- Job: cover a glossy white powder compact, carry its mirror, and stay at any angle up to 180°. With the mirror it may weigh about 30 g.
- Datum: centre of the rim plane when shut, y rearward, z up. The base's outline there is 75 × 80 mm, corners R4.
- Hinge axis: y = 37.9, z = −5. Fixed steel pins, 1.475 to 1.5 mm thick, reach in from each side to x = ±16.5. The base's notch is 43.4 mm wide, with its front wall at y = 35.5. Behind the axis the base's top is rounded to R4.7 about it, and the lid's rim must swing clear of that.
- At 180° a ledge 37 mm wide spans z = −1.7 to −0.3, and its edge at z = −0.3 must meet the lid at y = 38.
- Front recess in the base: 35 mm wide, wall at y = −37.2. On it is a nib 4 mm wide, R0.6, with its tip at y = −37.84, z = −1.65. Opening and shutting should take 3 to 10 N.
- Mirror: 70 × 72 × 1.1 mm on 0.2 mm tape, centred at y = −0.8. Powder rises to z = 2.4, its 70.2 mm square frame to z = 0.7.
- Small holes can be held to ±0.035 mm. Life 3,000 openings; 100,000 lids a year.

Holding 30 g at 38 mm takes 11 N mm of drag, and the pins can supply it without a spring.

- **Eyes:** each is 4.2 mm across, bored 1.49 mm with three flats on a 1.42 mm circle. At the worst tolerances the flats still squeeze the thinnest pin by 0.02 mm, and the narrow contact softens the effect of a tight one.
- **Knuckle:** 43 mm wide, with an eye at each end and a half-round bar between. A 2 mm cove behind it thins the wall to 2.3 mm against sink marks, and its floor is the stop face.
- **Tab:** 34.5 mm wide and 3.3 mm deep. A lead-in, a lip and a 0.25 mm hollow take the nib with 0.3 mm of overlap. The hollow is shallow enough to strip off the mould's core.
- **Shell:** glossy white ABS, injection moulded, with a 1.8 mm top and 2 mm sides. It is 5 mm deep inside, so the glass stays 1.3 mm above the powder.

The model, in FreeCAD:

```python
"""Lid. As it lies when shut; origin in the middle of the plane of its rim. The mould's core pins are thinner than their holes by under."""

from math import cos, radians, sin, tan
import FreeCAD as App
import Part
from FreeCAD import Vector

WIDTH, LENGTH, CORNER_R = 75, 80, 4
LID_H, WALL = 6.8, 2
FLOOR = 1.8  # floor of the base and top of the lid
EDGE_R, RIM_R, BLEND_R = 2, 0.3, 0.5
DRAFT, FIT_DRAFT = 1, 0.5
SEAM = 0.3  # between the shut rims at the hinge; they meet in front
FRONT, REAR, LEAN = -LENGTH / 2, LENGTH / 2, tan(radians(DRAFT))
KNUCKLE_W, EYE_R, EYE_L = 43, 2.1, 6
AXIS_DROP = 4.7  # from the rim of the base
SCOOP_D, SCOOP_R, SCOOP_FLAT = 1, 1, 0.4  # the scoop begins lower than the tab, which is in its slide's way
COVE_W, COVE_TOP, COVE_DROP, COVE_R, COVE_TAPER = 39.4, 4.3, 2.7, 1, 3  # cores out the wall that carries the knuckle
LEAD = 0.2
EYE_HOLE, EYE_FLATS = 1.49, 1.42  # each eye, and the circle within its three flats, which keep a drag on the thinnest pin
EYE_BORE = 5.3
AXIS_Y = REAR - EYE_R
EYE_Z = -AXIS_DROP - SEAM
COVE_Y = REAR - WALL
RECESS_D = 2.8
TAB_W, TAB_H, TAB_R, TAB_TAPER, TAB_PROUD = 34.5, 3.3, 1.2, 3, 0.1
TAB_PLAY = 0.3  # between the tab and the wall of the recess
LIP_DROP, LIP_LEAD, LIP_RAMP = 2.1, 0.5, 1  # the lip below the rim; depth and height of its lead-in
HOLLOW_W, HOLLOW_H, HOLLOW_D = 5, 1.6, 0.25  # shallow enough to strip off the core
CATCH_WALL = RECESS_D - TAB_PLAY
LIP_Y = FRONT + CATCH_WALL - LIP_DROP * LEAN
SEAT_Z = LID_H - FLOOR

X_AXIS, Z_AXIS = Vector(1, 0, 0), Vector(0, 0, 1)


def rounded_plate(width, length, radius, height, lean):
    """A plate with round corners, centred on the origin, whose sides lean in towards the top."""
    x, y, inset = width / 2, length / 2, height * lean
    cx, cy = x - radius, y - radius
    across = Part.makeWedge(-x, 0, -cy, -cy, -x + inset, x, height, cy, cy, x - inset)
    along = Part.makeWedge(-cx, 0, -y, -y + inset, -cx, cx, height, y, y - inset, cx)
    parts = [along.rotated(Vector(), X_AXIS, 90)]
    for px, py, turn in ((cx, cy, 0), (-cx, cy, 90), (-cx, -cy, 180), (cx, -cy, 270)):
        centre = Vector(px, py, 0)
        corner = Part.makeCone(radius, radius - inset, height, centre, Z_AXIS, 90)
        parts.append(corner.rotated(centre, Z_AXIS, turn))
    return across.rotated(Vector(), X_AXIS, 90).multiFuse(parts).removeSplitter()


def prism_x(points, reach):
    """A prism along X with the outline points (y, z), reaching equally far to both sides."""
    outline = Part.makePolygon([Vector(-reach, y, z) for y, z in points + points[:1]])
    return Part.Face(outline).extrude(Vector(2 * reach, 0, 0))


def prism_y(points, middle, reach):
    """A prism along Y with the outline points (x, z), reaching equally far from its middle."""
    outline = Part.makePolygon([Vector(x, middle - reach, z) for x, z in points + points[:1]])
    return Part.Face(outline).extrude(Vector(0, 2 * reach, 0))


def edges_at(piece, z):
    """The edges at height z."""
    return [e for e in piece.Edges if abs(e.CenterOfMass.z - z) < 1e-3]


under = 0

inner = AXIS_Y - EYE_R + EYE_Z * LEAN
lid = rounded_plate(WIDTH, LENGTH, CORNER_R, LID_H, LEAN)
lid = lid.makeFillet(EDGE_R, edges_at(lid, LID_H))
lid = lid.makeFillet(RIM_R, edges_at(lid, 0))

cavity = rounded_plate(WIDTH - 2 * WALL, LENGTH - 2 * WALL, CORNER_R - WALL, SEAT_Z, LEAN)
# The wall steps in above tab and knuckle, and so closes the recess and the notch of the base
spread = SEAT_Z * LEAN
for y, width, depth in ((FRONT, TAB_W, CATCH_WALL), (REAR, KNUCKLE_W, REAR - inner)):
    step = Part.makeWedge(
        -width / 2, 0, -depth, -depth - spread, -width / 2 - spread,
        width / 2, SEAT_Z, depth, depth + spread, width / 2 + spread,
    )
    step = step.rotated(Vector(), X_AXIS, 90).translated(Vector(0, y, 0))
    cavity = cavity.cut(step)
lid = lid.cut(cavity).removeSplitter()
lid = lid.makeFillet(BLEND_R, edges_at(lid, SEAT_Z))

# Tab
tab_foot = TAB_W / 2 - (TAB_H + BLEND_R) * tan(radians(TAB_TAPER))
tab_back, tab_front = FRONT + CATCH_WALL, FRONT - TAB_PROUD
tab_slab = prism_x(
    [
        (tab_front - TAB_H * LEAN, -TAB_H),
        (tab_back - TAB_H * LEAN, -TAB_H),
        (tab_back + BLEND_R * LEAN, BLEND_R),
        (tab_front + BLEND_R * LEAN, BLEND_R),
    ],
    TAB_W,
)
tab = prism_y(
    [(-tab_foot, -TAB_H), (tab_foot, -TAB_H), (TAB_W / 2, BLEND_R), (-TAB_W / 2, BLEND_R)],
    FRONT,
    2 * CATCH_WALL,
)
tab_corners = [e for e in edges_at(tab, -TAB_H) if abs(e.CenterOfMass.x) > TAB_R]
tab = tab.makeFillet(TAB_R, tab_corners).common(tab_slab)
lid = lid.fuse(tab).removeSplitter()

# Its lip lies between a lead-in and the nib's hollow
lead_in = prism_x(
    [
        (LIP_Y - LIP_LEAD, -TAB_H),
        (LIP_Y + LIP_LEAD, -TAB_H),
        (LIP_Y + LIP_LEAD, -TAB_H + 2 * LIP_RAMP),
    ],
    TAB_W / 2,
)
hollow_top = HOLLOW_H - LIP_DROP
hollow = Part.makeWedge(
    -HOLLOW_W / 2 + HOLLOW_D, LIP_Y - HOLLOW_D, -LIP_DROP + HOLLOW_D,
    -LIP_DROP - HOLLOW_D, -HOLLOW_W / 2 - HOLLOW_D,
    HOLLOW_W / 2 - HOLLOW_D, LIP_Y + HOLLOW_D, hollow_top - HOLLOW_D,
    hollow_top + HOLLOW_D, HOLLOW_W / 2 + HOLLOW_D,
)
lid = lid.cut(lead_in).cut(hollow).removeSplitter()

# Knuckle: a web that is scooped out above a half-round bar, and a full eye at each end
scoop = prism_x(
    [
        (inner, -TAB_H),
        (inner, EYE_Z),
        (inner + SCOOP_D, EYE_Z),
        (inner + SCOOP_D, EYE_Z + SCOOP_FLAT),
    ],
    KNUCKLE_W,
)
web = prism_x(
    [
        (AXIS_Y - EYE_R, EYE_Z),
        (REAR, EYE_Z),
        (REAR + TAB_H * LEAN, -TAB_H),
        (REAR - BLEND_R * LEAN, BLEND_R),
        (inner, 0),
    ],
    KNUCKLE_W,
).cut(scoop)
scoop_start = Vector(0, inner, -TAB_H)
scoop_edge = min(web.Edges, key=lambda e: (e.CenterOfMass - scoop_start).Length)
web = web.makeFillet(SCOOP_R, [scoop_edge])

eye_x = KNUCKLE_W / 2 - EYE_L
bar = Part.makeCylinder(EYE_R, 2 * KNUCKLE_W, Vector(-KNUCKLE_W, AXIS_Y, EYE_Z), X_AXIS)
upper_half = Part.makeBox(
    2 * eye_x, 4 * EYE_R, 2 * EYE_R, Vector(-eye_x, AXIS_Y - 2 * EYE_R, EYE_Z)
)
knuckle = bar.cut(upper_half).fuse(web)
# The ends of the knuckle lean in towards the bottom
fit_lean = tan(radians(FIT_DRAFT))
low, high = EYE_Z - 2 * EYE_R, LID_H
ends = prism_y(
    [
        (-KNUCKLE_W / 2 - low * fit_lean, low),
        (KNUCKLE_W / 2 + low * fit_lean, low),
        (KNUCKLE_W / 2 + high * fit_lean, high),
        (-KNUCKLE_W / 2 - high * fit_lean, high),
    ],
    0,
    LENGTH,
)
lid = lid.fuse(knuckle.common(ends)).removeSplitter()

# The cove in its back keeps the wall even under the glossy top
cove_lean = tan(radians(COVE_TAPER))
flare = 2 * WALL * cove_lean
cove = rounded_plate(
    COVE_W + 2 * flare, COVE_TOP + COVE_DROP + 2 * flare, COVE_R + flare, 2 * WALL, cove_lean
)
cove = cove.rotated(Vector(), X_AXIS, 90)
cove = cove.translated(Vector(0, COVE_Y + 2 * WALL, (COVE_TOP - COVE_DROP) / 2))
cove = cove.makeFillet(BLEND_R, [e for e in cove.Edges if abs(e.CenterOfMass.y - COVE_Y) < 1e-3])
lid = lid.cut(cove).removeSplitter()
cove_mouth = [
    e for e in lid.Edges
    if abs(e.CenterOfMass.x) < COVE_W / 2 + RIM_R
    and abs(e.CenterOfMass.y - REAR) < RIM_R
    and -COVE_DROP - RIM_R < e.CenterOfMass.z < COVE_TOP + RIM_R
]
lid = lid.makeFillet(RIM_R, cove_mouth)

# Pin holes
flats_r = EYE_FLATS - under
corners = [
    (AXIS_Y + flats_r * cos(radians(a)), EYE_Z + flats_r * sin(radians(a)))
    for a in (0, 120, 240, 0)
]
for side in (-1, 1):
    mouth = Vector(side * KNUCKLE_W / 2, AXIS_Y, EYE_Z)
    triangle = Part.makePolygon([Vector(mouth.x, y, z) for y, z in corners])
    flats = Part.Face(triangle).extrude(Vector(-side * EYE_BORE, 0, 0))
    bore = Part.makeCylinder(
        (EYE_HOLE - under) / 2, 2 * EYE_BORE, mouth - Vector(EYE_BORE, 0, 0), X_AXIS
    )
    # Turned so that the seam of the cylinder falls on a flat
    bore = bore.rotated(mouth, X_AXIS, 90).common(flats)
    lead = Part.makeCone(
        EYE_HOLE / 2 + LEAD, EYE_HOLE / 2 - LEAD, 2 * LEAD, mouth, Vector(-side, 0, 0)
    )
    lid = lid.cut(bore).cut(lead)

result = lid
Part.show(result)
```
